- Central frame and nitrogen tank of a ball-shaped robot. Twelve legs thrust outward along lines through its centre, at the corners of an icosahedron (63.43° between neighbours).
- All distances are from the centre. Each leg stands on a disc with an M60 x 1 thread and a sealing face at 55 mm, which carries a 51 x 2 O-ring in a groove 55 mm outside.
- Each disc's underside, up to 46 mm across, reaches in to 46 mm.
- Each disc is locked at its own angle by a 2 x 8 mm dowel on the 60 mm thread circle. Any disc must fit any place.
- The angle is set by the valve on the disc. The third figure in LEGS is the valve's direction in degrees, counted round the leg from the top of the standing robot, anticlockwise seen from outside. The dowel lies 28.5° clockwise of it.
- One corner of each disc overhangs the seat from 61.2 mm up, out to 33 mm from the leg's line. The dowel must sink below the disc's top face at 65 mm.
- Holds at least 0.7 L before the discs go in; bears 10.34 bar.
- Takes two G1/8 fittings, and two M3 standoffs 16 mm apart.
- Landing: 607 N sideways and 795 N inward at a foot 243 mm out.
- Between the legs it may reach 75 mm.
- Two a year.

The tank must be tight and carry every leg, so I make it in one piece: turned from 6061-T6 bar, faceted by milling, black anodised. A 117 mm ball is bored out through the twelve 47 mm openings. That gives 0.84 L with no joint in the shell.

The seats lie at 60.5 mm. Their ledges are cut at 54.96 mm, 0.04 below the discs' faces, and the threads are timed, so any disc reaches its angle just before it bottoms. A half-round keyway, 2.2 mm across and 4.3 deep, takes each dowel. At 10.34 bar a disc pushes out with 2.5 kN, about 9 MPa of shear, counting half of the 2.8 mm of engaged thread. A landing bends that joint with 112 N m, which adds about 28 MPa.

The G1/8 ports sit on corners, where the wall is 8.5 mm. The standoff holes are blind, in a facet with 9 mm of wall, so they can't leak.

The model, in FreeCAD:

```python
"""Core, about its centre, with z along leg 2 and x toward leg 6. LEGS gives azimuth and elevation in the standing robot."""

import math
import FreeCAD as App
import Part
from FreeCAD import Vector

LEG_ANGLE = math.degrees(math.atan(2))  # between neighbouring legs
LEAN = math.degrees(math.acos(math.sqrt((5 + 2 * math.sqrt(5)) / 15)))  # of a standing leg
STEEP = 90 - LEAN
SHALLOW = LEG_ANGLE - STEEP
LOBES = 5
LOBE_STEP = 360 / LOBES
LEGS = {
    1: (150, -SHALLOW, 16),
    2: (90, SHALLOW, 315),
    3: (30, -SHALLOW, 213),
    4: (330, -STEEP, 211),
    5: (210, -STEEP, 297),
    6: (90, -STEEP, 140),
    7: (150, STEEP, 252),
    8: (210, SHALLOW, 264),
    9: (30, STEEP, 115),
    10: (330, SHALLOW, 117),
    11: (270, STEEP, 113),
    12: (270, -SHALLOW, 294),
}
EDGE_BREAK = 0.3
M3 = 3
M3_DRILL = 2.5
LEDGE_Z = 55  # the disc's sealing face
SEAT_Z = 60.5
FOOT_Z = 171
TANK_D = 117  # a ball of 0.84 litres, of which 0.79 are left between the discs
SEAT_FLAT_R = 31  # each seat is a decagon
EDGE_SLOPE = LEG_ANGLE / 2
CORNER_SLOPE = 28
CORE_BALL_D = 139
EDGE_Z = SEAT_FLAT_R * math.sin(math.radians(EDGE_SLOPE)) + SEAT_Z * math.cos(math.radians(EDGE_SLOPE))
OPENING_D = 47
DISC_D = 60
DISC_RELIEF_D, DISC_RELIEF_W = 60.3, 1.5
DISC_MOUTH_W = 1.2  # plain, for the run-out of the disc's thread
LEDGE_GAP = 0.04  # on average, once the disc is turned back from the ledge to its dowel
CORE_LEDGE_Z = LEDGE_Z - LEDGE_GAP
PORT_D = 9.728
PORT_Z, PORT_SPOT_D = 67, 18
STANDOFF_Y, STANDOFF_TAP, STANDOFF_DRILL = 8, 6, 7.5  # M3
DOWEL_HOLE = 2.2
DOWEL_CLOCK, KEYWAY_DEPTH = -28.5, 4.3  # from the valve's direction, and into the core, where the dowel stands on the drill's cone
FOOT_D, FOOT_H, FOOT_CROWN_R = 25.4, 9, 7.8
CENTRE_Z = ((FOOT_Z + FOOT_H - FOOT_CROWN_R) * math.cos(math.radians(LEAN))
            + (FOOT_D / 2 - FOOT_CROWN_R) * math.sin(math.radians(LEAN)) + FOOT_CROWN_R)
DOWN = Vector(0, 0, -1)


def polar(radius, angle):
    return radius * math.cos(math.radians(angle)), radius * math.sin(math.radians(angle))


def pos(x, y, z=0):
    return App.Placement(Vector(x, y, z), App.Rotation())


def rot_y(angle):
    return App.Placement(Vector(), App.Rotation(Vector(0, 1, 0), angle))


def rot_z(angle):
    return App.Placement(Vector(), App.Rotation(Vector(0, 0, 1), angle))


def copies(shape, places):
    """A copy of the shape at each place."""
    return [shape.transformed(place.toMatrix()) for place in places]


def half_section(*corners):
    """The outline of a turned piece, as (radius, height) corners."""
    points = [Vector(radius, 0, height) for radius, height in corners]
    return Part.Face(Part.makePolygon(points + points[:1]))


CENTRE = Vector(0, 0, CENTRE_Z)


def way(leg):
    azimuth, elevation, _ = LEGS[leg]
    flat, rise = polar(1, elevation)
    return Vector(*polar(flat, azimuth), rise)


def facing(leg, direction):
    """A frame at the robot's centre, z along the leg and x toward the direction."""
    z_dir = way(leg)
    x_dir = (direction - z_dir * direction.dot(z_dir)).normalize()
    return App.Placement(CENTRE, App.Rotation(x_dir, z_dir.cross(x_dir), z_dir, "ZXY"))


def on_base(leg, z):
    """A station on a leg, x toward its valve."""
    return facing(leg, Vector(0, 0, 1)) * rot_z(LEGS[leg][2]) * pos(0, 0, z)


CORE_PLACE = facing(2, way(6))
UPPER_SEATS = [App.Placement(), *[rot_z(LOBE_STEP * k) * rot_y(LEG_ANGLE) * rot_z(180) for k in range(LOBES)]]
SEATS = UPPER_SEATS + [seat * rot_y(180) for seat in UPPER_SEATS]
PORTS = [rot_z(side * LOBE_STEP / 2) * rot_y(LEAN) * pos(0, 0, PORT_Z) for side in (1, -1)]  # fill, relief
BOARD_FACET = rot_y(EDGE_SLOPE) * pos(0, 0, EDGE_Z)
STANDOFFS = [BOARD_FACET * pos(0, y) for y in (STANDOFF_Y, -STANDOFF_Y)]
DOWEL_AT = polar(DISC_D / 2, DOWEL_CLOCK)
KEYWAYS = [CORE_PLACE.inverse() * on_base(leg, SEAT_Z) * pos(*DOWEL_AT) for leg in LEGS]


def faceted_ball():
    """12 seats, 30 facets between them, and three facets at each of the 20 corners."""
    facets = {}
    for seat in SEATS:
        places = [seat * pos(0, 0, SEAT_Z)]
        for k in range(2 * LOBES):
            slope = CORNER_SLOPE if k % 2 else EDGE_SLOPE
            places.append(seat * rot_z(k * LOBE_STEP / 2) * pos(SEAT_FLAT_R, 0, SEAT_Z) * rot_y(slope))
        for place in places:
            normal = place.Rotation.multVec(Vector(0, 0, 1))
            facets[tuple(round(v, 3) for v in normal)] = place
    ball = Part.makeBox(CORE_BALL_D, CORE_BALL_D, CORE_BALL_D,
                        Vector(-CORE_BALL_D / 2, -CORE_BALL_D / 2, -CORE_BALL_D / 2))
    side = 3 * CORE_BALL_D
    waste = Part.makeBox(side, side, CORE_BALL_D, Vector(-side / 2, -side / 2, 0))
    for cutter in copies(waste, facets.values()):
        ball = ball.cut(cutter)
    return ball


core = faceted_ball().cut(Part.makeSphere(TANK_D / 2))

# threaded opening, with a relief and a ledge for the disc's seal
opening = half_section(
    (0, TANK_D / 3), (OPENING_D / 2, TANK_D / 3), (OPENING_D / 2, CORE_LEDGE_Z), (DISC_RELIEF_D / 2, CORE_LEDGE_Z),
    (DISC_RELIEF_D / 2, CORE_LEDGE_Z + DISC_RELIEF_W), (DISC_D / 2, CORE_LEDGE_Z + DISC_RELIEF_W),
    (DISC_D / 2, SEAT_Z - DISC_MOUTH_W), (DISC_RELIEF_D / 2, SEAT_Z - DISC_MOUTH_W),
    (DISC_RELIEF_D / 2, SEAT_Z - EDGE_BREAK), (DISC_RELIEF_D / 2 + EDGE_BREAK, SEAT_Z), (0, SEAT_Z),
).revolve(Vector(0, 0, 0), Vector(0, 0, 1), 360)
for cutter in copies(opening, SEATS):
    core = core.cut(cutter)

# a half-round keyway in each seat sets its valve's direction
keyway = Part.makeCylinder(DOWEL_HOLE / 2, KEYWAY_DEPTH, Vector(0, 0, 0), DOWN)
keyway_tip = Part.makeCone(DOWEL_HOLE / 2, 0, 0.3 * DOWEL_HOLE, Vector(0, 0, -KEYWAY_DEPTH), DOWN)
for cutter in copies(keyway, KEYWAYS) + copies(keyway_tip, KEYWAYS):
    core = core.cut(cutter)

# fill and relief ports
port_spot = Part.makeCylinder(PORT_SPOT_D / 2, CORE_BALL_D - 2 * PORT_Z)
port = Part.makeCylinder(PORT_D / 2, PORT_Z - TANK_D / 3, Vector(0, 0, 0), DOWN)
for cutter in copies(port_spot, PORTS) + copies(port, PORTS):
    core = core.cut(cutter)

# blind holes for the board's standoffs
tap = Part.makeCylinder(M3 / 2, STANDOFF_TAP, Vector(0, 0, 0), DOWN)
drill = Part.makeCylinder(M3_DRILL / 2, STANDOFF_DRILL, Vector(0, 0, 0), DOWN)
for cutter in copies(tap, STANDOFFS) + copies(drill, STANDOFFS):
    core = core.cut(cutter)

result = core.removeSplitter()
Part.show(result)
```
